Please design the part that closes the bottom of our machine's cabinet and carries its scrap bin.

The frame is welded from 50 mm square steel tube, with all undersides level. Its opening is 716 mm wide and 568 mm deep; the front left corner of that opening is the datum. A cross tube spans it from 172 to 222 mm back.

Blocks for the levelling feet sit under the frame's corners and reach 15 mm inward past the side tubes. The front pair ends 40 mm in front of the opening, and the rear pair begins 20 mm behind it. The cabinet's lower edge is 16 mm below the tubes.

The bin is 200 mm wide and 150 mm deep. It stands 328 to 528 mm from the left and 235 to 385 mm back, between the tubes. Allow 10 kg for it when full. The room is dry. Yearly need: 120.

One flat sheet of DC01, 766 × 614 × 2 mm, lies against the undersides of the tubes. It is laser-cut and has no folds, since the frame can hold all four edges. It is welded to the side tubes and to all three cross tubes, and powder-coated with them.

The sheet lies under the tubes, so it hangs by its welds, and those at the sides alone would leave it a span of 716 mm. A strip only as wide as the bin's 150 mm depth would then bear 100 × 716 / 4 / (150 × 2² / 6) = 179 MPa, while DC01 may yield at 140 MPa. The rest of the sheet would help: if half of its 614 mm depth shared the load, the stress would be 100 × 716 / 4 / (307 × 2² / 6) = 87 MPa, so it should not yield. But it would sag away from the cross tubes, and leave gaps in a bottom that must be closed. So welds 20 mm long, about every 100 mm, also hold it to the three cross tubes: from below along the sheet's front and rear edges, and from above along the middle tube's rear side, next to the bin.

The laps come from the neighbours. At the sides the sheet covers 25 mm of each 50 mm tube. It laps the front tube by 33 mm and the rear one by 13 mm, which leaves 7 mm to the foot blocks at both ends. A sheet as large as the frame would run into those blocks.

The bin stands over the 346 mm gap between the middle and rear tubes. The welds on the sheet's rear edge lie 13 mm beyond it, so the span is 359 mm. If a strip only as wide as the bin carried its 100 N at mid-span, the stress would be 100 × 359 / 4 / (200 × 2² / 6) = 67 MPa. The rest of the sheet helps, so 2 mm needs no ribs.

The model, in FreeCAD:

```python
"""Floor pan.

The origin is at floor level, at the cabinet's front left corner; x runs right, y back and z up.
The front left corner of the frame's opening is at x = 52, y = 100, and the tubes' undersides are at z = 86.
"""

import FreeCAD as App
import Part
from FreeCAD import Vector

WIDTH = 820
DEPTH = 720
SHEET = 2


def both(value, middle=0):
    return middle - value, middle + value


WALL_LOW = 70
TUBE = 50
FOOT_PLATE = 16
BASE_Z = WALL_LOW + FOOT_PLATE + TUBE / 2
SIDE_X = both(WIDTH / 2 - SHEET - TUBE / 2, WIDTH / 2)
RAIL_Y = (30, DEPTH - SHEET)
CROSS_Y = (75, 297, RAIL_Y[1] - TUBE / 2)

x0, x1 = SIDE_X
y0, y1 = CROSS_Y[0] - 8, CROSS_Y[2] - 12
# It hangs under the tubes, so it is welded to all three cross tubes as well as to the side tubes.
result = Part.makeBox(x1 - x0, y1 - y0, SHEET, Vector(x0, y0, BASE_Z - TUBE / 2 - SHEET))

Part.show(result)
```
